A robot's tail rests on a free-rolling 12 mm steel ball, and this part is the ball's cage. Heights are from the floor, positions from the ball's centre.

- Four 2 mm steel balls bear on the large one, 90 degrees apart, at 6.06 mm radius and 9.5 mm height.
- A cover closes the cage at 13.2 mm. Its 12.35 mm round spigot enters 2.2 mm, and four 1.9 mm pegs reach down to the small balls.
- Two 2.2 mm tapping screws come from above, 17 mm apart, on a line across the robot, at 45 degrees to the small balls. They reach 6.7 mm below the cover.
- Toward the tail, midway between two small balls, only 9 mm is free.
- Load up to 3 N, from driving off and from keys pressed above.
- The ball must not fall out when the robot is lifted.
- Dusty floors; 2,000 a year.

The balls go in from above, so the cage can have a solid lip below. Its opening is about 10 mm, too small for the 12 mm ball, which stands 1.6 mm below the housing. The ball's room has 0.15 mm of play all round.

PA6 suits a part that steel balls rub on and that tapping screws cut into. Four pockets, slightly wider than the small balls, hold them sideways. At 3 N, each pushes its pocket outward with about 1.3 N.

The body is 16 mm across, inside the 9 mm limit. Screw bosses 4.8 mm in diameter stand between the pockets, where there is room for them. Their 1.7 mm pilots are 7.6 mm deep, 0.9 mm beyond the screws' tips, and countersunk at the mouth.

Four side windows are 1.8 mm wide, too narrow for a 2 mm ball to escape. Slides form them; everything else draws straight out.

The model, in build123d:

```python
"""Caster housing."""

import math
from build123d import *

UP = (Align.CENTER, Align.CENTER, Align.MIN)
DRAFT = 0.6  # degrees, on all mouldings
SLOPE = math.tan(math.radians(DRAFT))
MOTOR_H = 10
WHEEL_D = 42
AXLE_Z = WHEEL_D / 2
BOARD_T = 1.6
TOP = AXLE_Z - MOTOR_H / 2
UNDER = TOP - BOARD_T
BALL_D = 12
BALL_PLAY = 0.15
CASTER_D, CASTER_LOW, CASTER_EDGE, MOUTH_D, MOUTH_STEP, LIP_D, LIP_Z = 16, 1.6, 1.3, 11.2, 0.5, 10, 2.6
CASTER_SCREWS_APART, CASTER_BOSS_D, CASTER_BOSS_LOW, CASTER_TURN = 17, 4.8, 4.4, 45
WINDOW_W, WINDOW_MOUTH, WINDOW_Z = 1.8, 3.2, (6.6, 9)
PILOT_D, PILOT_DEPTH, CASTER_HOLE = 1.7, 7.6, 2.4
SMALL_BALL_D, SMALL_BALL_ANGLE = 2, 30
COVER_T = 1.2
CASTER_TOP = UNDER - COVER_T
SMALL_BALL_R = (BALL_D + SMALL_BALL_D) / 2 * math.cos(math.radians(SMALL_BALL_ANGLE))
SMALL_BALL_Z = BALL_D / 2 + (BALL_D + SMALL_BALL_D) / 2 * math.sin(math.radians(SMALL_BALL_ANGLE))


def caster_window():
    """The window along +x, flared outward; it is too narrow for the small ball behind it."""
    neck = SMALL_BALL_R + SMALL_BALL_D / 2
    steps = [(neck - SMALL_BALL_D - 0.2, WINDOW_W / 2), (neck, WINDOW_W / 2), (CASTER_D / 2, WINDOW_MOUTH / 2), (2 * CASTER_D, WINDOW_MOUTH / 2)]
    with BuildPart() as window:
        with BuildSketch(Plane.XY.offset(WINDOW_Z[0])):
            Polygon(*[(x, -y) for x, y in steps], *steps[::-1], align=None)
        extrude(amount=WINDOW_Z[1] - WINDOW_Z[0])
    return window.part


room, tall, window = BALL_D / 2 + BALL_PLAY, CASTER_TOP - BALL_D / 2, caster_window()
with BuildPart() as housing:
    with BuildSketch(Plane.XZ) as section:
        Polygon((0, CASTER_LOW), (CASTER_D / 2 - SLOPE * (CASTER_TOP - CASTER_LOW), CASTER_LOW), (CASTER_D / 2, CASTER_TOP), (0, CASTER_TOP), align=None)
        fillet(section.vertices().group_by(Axis.Y)[0].sort_by(Axis.X)[-1], CASTER_EDGE)
    revolve(axis=Axis.Z)
    with BuildSketch(Plane.XY.offset(CASTER_TOP)):
        SlotCenterToCenter(CASTER_SCREWS_APART, CASTER_BOSS_D, rotation=-CASTER_TURN)
    extrude(amount=CASTER_TOP - CASTER_BOSS_LOW, dir=(0, 0, -1), taper=DRAFT)
    ends = housing.faces().filter_by_position(Axis.Z, CASTER_BOSS_LOW - 0.01, CASTER_BOSS_LOW + 0.01)
    fillet(ends.edges().filter_by(lambda e: math.hypot(e.center().X, e.center().Y) > CASTER_D / 2), 0.5)
    with BuildSketch(Plane.XZ):  # the ball's room; its lip keeps the ball in
        with Locations((0, BALL_D / 2)):
            Circle(room)
            Rectangle(2 * room, 2 * room, align=(Align.CENTER, Align.MIN), mode=Mode.SUBTRACT)
        top = room + SLOPE * tall
        Polygon((0, BALL_D / 2), (room, BALL_D / 2), (top, CASTER_TOP - 0.3), (top + 0.3, CASTER_TOP), (0, CASTER_TOP), align=None)
        Polygon((0, CASTER_LOW), (MOUTH_D / 2, CASTER_LOW), (MOUTH_D / 2 - 0.1, CASTER_LOW + MOUTH_STEP), (LIP_D / 2 + 0.05, CASTER_LOW + MOUTH_STEP), (LIP_D / 2, LIP_Z), (0, LIP_Z), align=None)  # the stepped mouth
        split(bisect_by=Plane.YZ)
    revolve(axis=Axis.Z, mode=Mode.SUBTRACT)
    with Locations((0, 0, SMALL_BALL_Z - SMALL_BALL_D / 2 - 0.3)):  # pockets for the small balls
        with PolarLocations(SMALL_BALL_R, 4):
            Cone(SMALL_BALL_D / 2 + 0.1, SMALL_BALL_D / 2 + 0.2, tall, align=UP, mode=Mode.SUBTRACT)
    with PolarLocations(0, 4):
        add(window, mode=Mode.SUBTRACT)
    with Locations((0, 0, CASTER_TOP)):
        with PolarLocations(CASTER_SCREWS_APART / 2, 2, -CASTER_TURN):
            CounterSinkHole(PILOT_D / 2, CASTER_HOLE / 2, PILOT_DEPTH, 60)

result = housing.part
```
